The front of a 243 kg battery drawer has to close the opening in a cart's side skirt and hold the drawer shut on the move. From the opening's top edge and centreline, the opening is 842 mm wide for the first 45 mm down and 806 below that, running out through the skirt's lower edge at 195; the skirt has M10 threads 450 either side of centre, 3 above and 167 below that top edge. Two drawer arms join the back at 384 to 399 either side of centre, and the drawer may come home 2 mm out of place in any direction. People pull it open by hand, in gloves, perhaps once a shift; 100 carts a year.

A flat plate laid over the skirt is enough, since the drawer's weight goes into its rollers and the bolts only keep it shut. I use 4 mm S235, laser-cut and welded to the arms.

It measures 950 × 218 mm: at least 54 past the opening at each side, 23 above it, and level with the skirt's lower edge. Corners are rounded at 8 mm, as people brush past them.

The drawer's position can't be trusted to a millimetre, so the bolt holes are 14 mm. An M10 then has 2 mm of play all round and starts by hand, under a large washer that covers the hole.

Two slots of 120 × 32 mm, 220 either side of centre, serve as handles. They take a gloved hand, add no projection that a passing load could tear off, and sit high, between the arms, so the pull is even.

The part in CadQuery (millimetres):

```python
"""Battery hatch, seen from outside: x from the opening's centreline, y up from the foot of the rails.

The opening's top edge is at y = 467, and the plate's back is on z = 0.
"""

import cadquery as cq

RAIL_H = 107
DECK_T = 10
DECK_Z = RAIL_H + 490
UNDER_Z = DECK_Z - DECK_T
SKIRT_H = 315
BEAM_H = 120
BEAM_Z = UNDER_Z - BEAM_H
HATCH_L = 950
HATCH_T = 4
HATCH_LOW = UNDER_Z - SKIRT_H
HATCH_TOP = BEAM_Z + 23
HATCH_GRIP = (120, 32)
HATCH_BOLTS = [(y, z) for y in (-450, 450) for z in (HATCH_LOW + 28, HATCH_TOP - 20)]
HATCH_HOLE = 14
HATCH_GRIPS = [(y, HATCH_TOP - 60) for y in (-220, 220)]

hatch = (
    cq.Workplane("XY")
    .center(0, (HATCH_LOW + HATCH_TOP) / 2)
    .rect(HATCH_L, HATCH_TOP - HATCH_LOW)
    .extrude(HATCH_T)
    .edges("|Z")
    .fillet(8)
)
grips = cq.Workplane("XY").pushPoints(HATCH_GRIPS).slot2D(*HATCH_GRIP).extrude(HATCH_T)
bolts = cq.Workplane("XY").pushPoints(HATCH_BOLTS).circle(HATCH_HOLE / 2).extrude(HATCH_T)

result = hatch.cut(grips).cut(bolts)
```
